This part closes the back of an outdoor 24 V supply and carries away the heat of its power module, about 20 W, in air up to 45 °C.

Datum: the case's rim is z 0, z into the case, x across, y up.
- Rim: 200 mm wide, y −68 to 80, wall 2.5 mm. The seal closes to 2 mm.
- Case bosses for ST4.2 × 16 screws end at z 70, at (±74, 42) and (±56, −52). Each screw has an EPDM sealing washer under its head, 8.5 mm across and 1 mm thick.
- Module: 127 × 76.2 mm flat base, M3 holes at (±57.8, ±32.4).
- An M4 earth screw is needed near (−76, 0).
- Outside, the supply stands on a bracket's shelf at y −68. Its back lies against the bracket's ASA plate, 72 mm wide and 3.2 mm thick up to y 30, and 61 mm wide from y 32 to y 74. It must not tip off, yet lifts off upward. A column stands behind, its face at z −17 at y 0 and 5° nearer upward.

IPX5; 5,000 a year.

Heat decides the material: the cover has to be the heat sink. Die casting in A380 forms fins, wells and claws in one shot.

The 2.5 mm plate has about 28,000 mm² outside, of which the bracket covers 9,700 mm². Fourteen fins, 7 mm high and 71 mm long, would add only 13,900 mm². At 10 W/m²K on the 32,200 mm² left to the air, 20 W would then warm it by about 62 K, against 109 K without fins. That is near 107 °C on the hottest day: too hot for the ASA bracket, which softens at about 95 °C, and for a hand that lifts the supply off. So only the eight fins nearest the bracket are that low. Six more, 82 mm long, stand 40 mm deep on both sides of the column, which is up to 130 mm wide there and clears them by 6 mm. They add 39,400 mm², at about 7 W/m²K because they face each other, to 26,300 mm² at 10 W/m²K. The back then warms by about 37 K, to 82 °C, which is to be tested on the bracket.

That still burns a hand. The hot-surface symbol, IEC 60417-5041, is therefore printed in black on the outer faces of the two outermost fins, where fingers come round the case.

The screws start from outside, down 13 mm wells that reach the case's bosses, so no screw hole opens in the plate beside the module. Wells and bosses meet dry, inside the seal, so it is the sealing washer under each screw's head that keeps water out. A 4 mm high rib inside the rim centres the back.

Small bosses outside give the M3 threads their depth. The earth boss stands 9 mm high inside. The inside is masked when the part is powder coated, so that module and earth lug touch bare metal.

Two claws reach 4.5 mm behind the bracket plate's edges. A slide forms the room behind them.

The part in CadQuery (millimetres):

```python
"""Supply back. The module's heat sink. z = 0 is its outer face; deep wells take the screws to the case's front."""

import math
import cadquery as cq

SIDES = (-1, 1)
WALL = 2.5  # of the case; here also the wells' floors and the claws
CLEAR_D = 4.6
SUPPLY_W = 200
SUPPLY_BOTTOM = -68
SUPPLY_PEAK = 80
SUPPLY_SCREWS, SUPPLY_JOINT = [(s * 74, 42) for s in SIDES] + [(s * 56, -52) for s in SIDES], 70
BACK_T = 2.5
SUPPLY_GASKET_GAP = 2
SMPS_L = 127
SMPS_W = 76.2
SMPS_INSET = 5.7
COOLING_FINS, COOLING_X, COOLING_PITCH, COOLING_Y, COOLING_T, COOLING_H, CAST_DRAFT = 4, 43, 7.5, (-38, 33), 2.4, 7, 3
DEEP_X, DEEP_Y, DEEP_T, DEEP_H, DEEP_DRAFT = (73, 84, 95), (-50, 32), 3.5, 40, 1.5  # fins beside the column; the outermost bear the printed hot-surface symbol
EARTH_AT = (-76, 0)
EARTH_H = 9
SHELF_W = 72
SHELF_T = 3.2
CLAW_Y, CLAW_L, CLAW_REACH, CLAW_PLAY = 22, 16, 4.5, 0.4  # two claws hold the supply to its bracket


def lean(height, angle):
    return height * math.tan(math.radians(angle))


def boss(points, z, d, height, taper=0):
    """Round bosses, d across at their foot."""
    return cq.Workplane("XY", origin=(0, 0, z)).pushPoints(points).circle(d / 2).extrude(height, taper=taper)


def fins(xs, ys, thickness, radius, height, taper):
    """Upright fins on both sides of the middle."""
    sketch = (
        cq.Sketch()
        .push([(s * x, sum(ys) / 2) for s in SIDES for x in xs])
        .rect(thickness, ys[1] - ys[0])
        .reset()
        .vertices()
        .fillet(radius)
    )
    return cq.Workplane("XY").placeSketch(sketch).extrude(height, taper=taper)


SMPS_SCREWS = [(sx * (SMPS_L / 2 - SMPS_INSET), sy * (SMPS_W / 2 - SMPS_INSET)) for sx in SIDES for sy in SIDES]


def claw_room(s):
    """Where the edges of the bracket's plate slide in behind the claws; it widens upward, and runs out as a shallow groove."""
    half, deep, start = SHELF_W / 2 + CLAW_PLAY, SHELF_T + CLAW_PLAY, CLAW_Y - CLAW_L / 2

    def section(y):
        flare, sink = lean(y - start, 2.5), lean(y - start, BACK_WELL_DRAFT)
        inner, outer = s * (half - CLAW_REACH - 2 - flare), s * (half + flare)
        points = [(inner, y, sink), (outer, y, sink), (outer, y, -deep - flare), (inner, y, -deep - flare)]
        return cq.Wire.makePolygon([cq.Vector(*p) for p in points], close=True)

    return cq.Workplane(obj=cq.Solid.makeLoft([section(start), section(SUPPLY_PEAK + 35)], True))


BACK_WELL_D, BACK_WELL_DRAFT = 13, 1.2
BACK_TAPS = [(SMPS_SCREWS, BACK_T, 3, 0.5, 7), ([EARTH_AT], BACK_T + EARTH_H, 4, 0.7, 8.4)]  # places, height, size, pitch, depth
BACK_Z = BACK_T + SUPPLY_GASKET_GAP  # how far the back's outer face lies behind the case's rim

reach = SUPPLY_JOINT + BACK_Z

# plate, its corners as (x, y, radius)
half = SUPPLY_W / 2
right = [(half - 22, SUPPLY_BOTTOM, 14), (half, SUPPLY_BOTTOM + 12, 12), (half, 48, 8), (54, SUPPLY_PEAK, 8)]
supply_corners = right + [(-x, y, r) for x, y, r in reversed(right)]
plate = cq.Workplane("XY").polyline([(x, y) for x, y, r in supply_corners]).close().extrude(BACK_T)
for x, y, r in supply_corners:
    plate = plate.edges(cq.selectors.NearestToPointSelector((x, y, BACK_T / 2))).fillet(r)

# rim
rim = plate.faces(">Z").wires().toPending().offset2D(-(WALL + 0.5)).extrude(4, combine=False, taper=5)
room = plate.faces(">Z").wires().toPending().offset2D(-(WALL + 2.7)).extrude(4, combine=False, taper=-5)
part = plate.union(rim).cut(room)

# wells
part = (
    part.union(boss(SUPPLY_SCREWS, 1, BACK_WELL_D + 4.4, reach - 1, BACK_WELL_DRAFT))
    .cut(boss(SUPPLY_SCREWS, 0, BACK_WELL_D, reach - WALL, BACK_WELL_DRAFT))
    .cut(boss(SUPPLY_SCREWS, reach - WALL, CLEAR_D + 0.3, WALL, CAST_DRAFT))
)

# fins and screw bosses on the outer face, earth boss inside
cooling_x = [COOLING_X + k * COOLING_PITCH for k in range(COOLING_FINS)]
cooling = (
    fins(cooling_x, COOLING_Y, COOLING_T, 1, COOLING_H, CAST_DRAFT + 1)
    .union(fins(DEEP_X, DEEP_Y, DEEP_T, 1.5, DEEP_H, DEEP_DRAFT))
    .union(boss(SMPS_SCREWS, 0, 7, COOLING_H, CAST_DRAFT))
    .mirror("XY")
)
part = part.union(cooling).union(boss([EARTH_AT], BACK_T, 9, EARTH_H, CAST_DRAFT))

outer_face, floor = [
    max((f for f in part.faces("|Z").vals() if abs(f.Center().z - z) < 1e-3), key=lambda f: f.Area())
    for z in (0, BACK_T)
]
feet = [e for w in outer_face.innerWires() for e in w.Edges()] + list(floor.Edges())
part = part.newObject(feet).fillet(0.8)

# they straddle the bracket
guides = (
    cq.Workplane("XY")
    .pushPoints([(s * (SHELF_W / 2 + 1.5), -35) for s in SIDES])
    .rect(2, 30)
    .extrude(3, taper=CAST_DRAFT + 1)
    .mirror("XY")
)
claws = (
    cq.Workplane("XY")
    .pushPoints([(s * (SHELF_W / 2 + (3 - CLAW_REACH) / 2), CLAW_Y) for s in SIDES])
    .rect(CLAW_REACH + 3, CLAW_L)
    .extrude(SHELF_T + CLAW_PLAY + WALL, taper=CAST_DRAFT)
    .mirror("XY")
)
part = part.union(guides).union(claws)
for s in SIDES:
    part = part.cut(claw_room(s))

for places, z, d, pitch, thread_l in BACK_TAPS:
    part = part.cut(boss(places, z, d - pitch, -(thread_l + 1.5 * pitch))).cut(boss(places, z, d, -thread_l))

result = part
```
